A drone's electronics sit between two plates 16.5 mm apart. This part is the left side of that box and holds the plates together. 20,000 a year.

Datum: craft centre, x to the tail, y to the left, heights from the lower plate.
- Upper plate: 2 mm thread-forming screws at (-25.8,18), (7.5,20.7), (37.5,11), reaching 5.5 mm down. Lifting loads of up to 40 N on that plate are shared by eight such screws.
- Lower plate: screws at (-25.8,18), (7.5,20.7), reaching 4.5 mm up.
- Ahead, a bridge's rear face rises from x = -37.5 at height 3 to x = -29 at 13.5.
- A speed controller outside plugs into the electronics inside, along a line through (29.5,22), 56° from the x axis. Its plug end is 25 mm wide over its screw posts and reaches 6.6 mm up.
- Inside, a circuit board lies 7 to 8.6 mm up and has corners at (11,14.5), (16,20.5), (22,20.5), (40,8).

A long thin wall with screw bosses suits moulding. PA6 takes thread-forming screws well, and 5 N a screw (40 / 8) is a light load for it.

In plan the wall runs outside the circuit board, then bends at a knee and follows the board's edge inward to the last screw. It is about 1.8 mm thick at the top edge and thins downward with 0.7° of draft, so it leaves the mould from that edge.

Bosses 4.6 mm across stand at the three screws. Their upper holes are 6.2 mm deep for 5.5 mm of screw, and the lower ones 5.5 mm for 4.5, so no screw bottoms.

Behind the knee the lower 9 mm is left out, so the speed controller's plug, which reaches 6.6 mm up, slides in and out underneath. That is why the rear boss hangs from the upper plate and has no lower screw. It overhangs the circuit board's edge by 1.2 mm and ends 0.4 mm above the board (9 - 8.6), so the 9 mm must not shrink. The front edge slopes with the bridge, leaving a narrow gap.

CAD program (CadQuery, mm):

```python
"""Left wall. z = 0 is its top edge, which is the parting; y runs to the right, so the wall lies at negative y."""

import cadquery as cq


def shifted(points, dx):
    return [(x + dx, y) for x, y in points]


PILOT = 1.6
PILOT_DEPTH = 5
BOSS = 4.4
SUNK_PILOT = 6.2
DRAFT = 0.7
WALL_H = 16.5
WALL_PLAN = [(-37.3, 20), (21, 24.7), (41.7, 11.3), (41.7, 9.2), (20.4, 22.9), (-37.3, 18.2)]
WALL_BOSSES, WALL_END_BOSS = [(-25.8, 18), (7.5, 20.7)], (37.5, 11)
BRIDGE_X = -42.5
BRIDGE_SLOPE = [(5, 3), (13.5, 13.5), (13.5, WALL_H - 1), (12.5, WALL_H)]
WALL_FRONT = shifted([(4.8, 0), *BRIDGE_SLOPE[:2], (13.7, WALL_H)], BRIDGE_X + 0.4)

# drawn with the top edge down, then turned over
plan = (
    cq.Sketch()
    .polygon([*WALL_PLAN[::-1], WALL_PLAN[-1]])
    .vertices(cq.selectors.BoxSelector((15, 0, -1), (25, 30, 1)))
    .fillet(3)
    .reset()
)
wall = cq.Workplane("XY").placeSketch(plan).extrude(WALL_H, taper=DRAFT)
bosses = (
    cq.Workplane("XY")
    .pushPoints([*WALL_BOSSES, WALL_END_BOSS])
    .circle(BOSS / 2 + 0.1)
    .extrude(WALL_H, taper=DRAFT)
)
top_pilots = (
    cq.Workplane("XY")
    .pushPoints([*WALL_BOSSES, WALL_END_BOSS])
    .circle(PILOT / 2)
    .extrude(SUNK_PILOT)
)
bottom_pilots = (
    cq.Workplane("XY", origin=(0, 0, WALL_H))
    .pushPoints(WALL_BOSSES)
    .circle(PILOT / 2)
    .extrude(-(PILOT_DEPTH + 0.5))
)
wall = (
    wall.union(bosses)
    .cut(top_pilots)
    .cut(bottom_pilots)
    .rotate((0, 0, 0), (1, 0, 0), 180)
)

front = (
    cq.Workplane("XZ", origin=(0, 0, -WALL_H))
    .polyline([(-45, 0), *WALL_FRONT, (-45, WALL_H)])
    .close()
    .extrude(30)
)
# over the rear speed controller's plug
plug = (
    cq.Workplane("XZ", origin=(0, 0, -WALL_H))
    .polyline([(17.2, -4), (48, -4), (48, 9), (17.6, 9)])
    .close()
    .extrude(30)
    .edges("|Y")
    .fillet(3)
)

result = wall.cut(front).cut(plug)
```
